Inside a watertight moulded box, a gearmotor must sit square and centred on the lip seal that its shaft passes. The motor's face is 36 in diameter, with a pilot of 22 × 2, four M3 threads on a 28 circle and an 8 mm shaft. With the motor's face as datum, the box's wall is 4.2 mm away at the shaft's axis and leans outward by 0.6° toward the top. The wall has a 12.2 mm hole in line with the seal, and the motor's screws come through it from outside. The joint carries 1 N m, and 2 N m when the driver limits, but no gear force. It stays dry. 40,000 a year are wanted.

A motor screwed straight to the leaning wall would stand 0.6° askew in its seal. This spacer is therefore a wedge: a 36 mm disc, 4.2 thick at its middle and thicker toward the top by the wall's own slope.

Without a mark, nothing would show which way up it goes. Its four holes let it go on in four ways, and its rim is only 36 × tan 0.6° = 0.4 mm thicker at the top than at the bottom, too little to see. Upside down, it would set the motor 1.2° askew, twice as far as with no wedge. The rim therefore has a half-round notch at its thickest point, 3 mm wide and 1.5 deep, through the whole thickness. It is turned to the top at assembly, and can be checked from above until the box is closed.

It centres on both neighbours. A 22.1 mm recess takes the motor's pilot, and a 12.1 mm spigot, 2 mm long, enters the wall's hole. With 0.1 mm of play in each, the shaft lies at most 0.1 mm off through this part, which the seal's lip can follow.

The screws pass through four holes and clamp wall, wedge and motor together. At 2 N m each carries 2 / 0.014 / 4 = 36 N sideways. It is moulded in PC-ABS, parted at the flat face, so the slope costs nothing once it is cut in the mould.

CAD program (FreeCAD, mm):

```python
"""Motor mount. Centres the gearmotor on its seal, and takes up the draft of the box's wall; z = 0 on the motor's face, x points up."""

import math
import FreeCAD as App
import Part
from FreeCAD import Vector

FINE_DRAFT = 0.6
FAR = 400  # beyond every piece
AXLE_Z = 71.5
BOX_W = 226
BOX_TOP = 100
BOX_WALL = 3


def peg(d, z0, z1, draft=FINE_DRAFT):
    """A round post or hole, d across at z0, that narrows toward z1 by the draft."""
    r0 = d / 2
    r1 = r0 - abs(z1 - z0) * math.tan(math.radians(draft))
    if z0 < z1:
        return Part.makeCone(r0, r1, z1 - z0, Vector(0, 0, z0))
    return Part.makeCone(r1, r0, z0 - z1, Vector(0, 0, z1))


def rod(d, z0, z1):
    return Part.makeCylinder(d / 2, z1 - z0, Vector(0, 0, z0))


def polar(r, angle):
    return r * math.cos(math.radians(angle)), r * math.sin(math.radians(angle))


def height(line, x):
    (x0, z0), (x1, z1) = line
    return z0 + (z1 - z0) * (x - x0) / (x1 - x0)


def under(line):
    """All that lies below a line of the side view."""
    corners = [(-FAR, height(line, -FAR)), (FAR, height(line, FAR)), (FAR, -FAR), (-FAR, -FAR)]
    points = [Vector(x, -FAR, z) for x, z in corners]
    return Part.Face(Part.makePolygon(points + points[:1])).extrude(Vector(0, 2 * FAR, 0))


SHAFT_D = 8
ROOM_W = BOX_W - 2 * BOX_WALL
MOTOR_D = 36
MOTOR_FACE_Y = 105.5
MOTOR_FACE = (28, 3)
MOTOR_PILOT_D = 22
PILOT_H = 2
SHAFT_WAY = 12.2


def face_screws(face):
    return [Vector(*polar(face[0] / 2, 45 + 90 * k), 0) for k in range(4)]


slope = math.tan(math.radians(FINE_DRAFT))
thick = ROOM_W / 2 - (BOX_TOP - AXLE_Z) * slope - MOTOR_FACE_Y

mount = peg(MOTOR_D, 0, 6).common(under(((0, thick), (1, thick + slope))))
mount = mount.fuse(rod(SHAFT_WAY - 0.1, thick - 1, thick + 2)).removeSplitter()
mount = mount.cut(rod(MOTOR_PILOT_D + 0.1, 0, PILOT_H + 0.2))
mount = mount.cut(peg(SHAFT_D + 1, thick + 2, 0))
for p in face_screws(MOTOR_FACE):
    mount = mount.cut(peg(MOTOR_FACE[1] + 0.35, 6, 0).translated(p))
mount = mount.cut(peg(3, 0, 6, -FINE_DRAFT).translated(Vector(MOTOR_D / 2, 0, 0)))  # a notch marks the thickest point, which goes to the top

result = mount.removeSplitter()
Part.show(result)
```
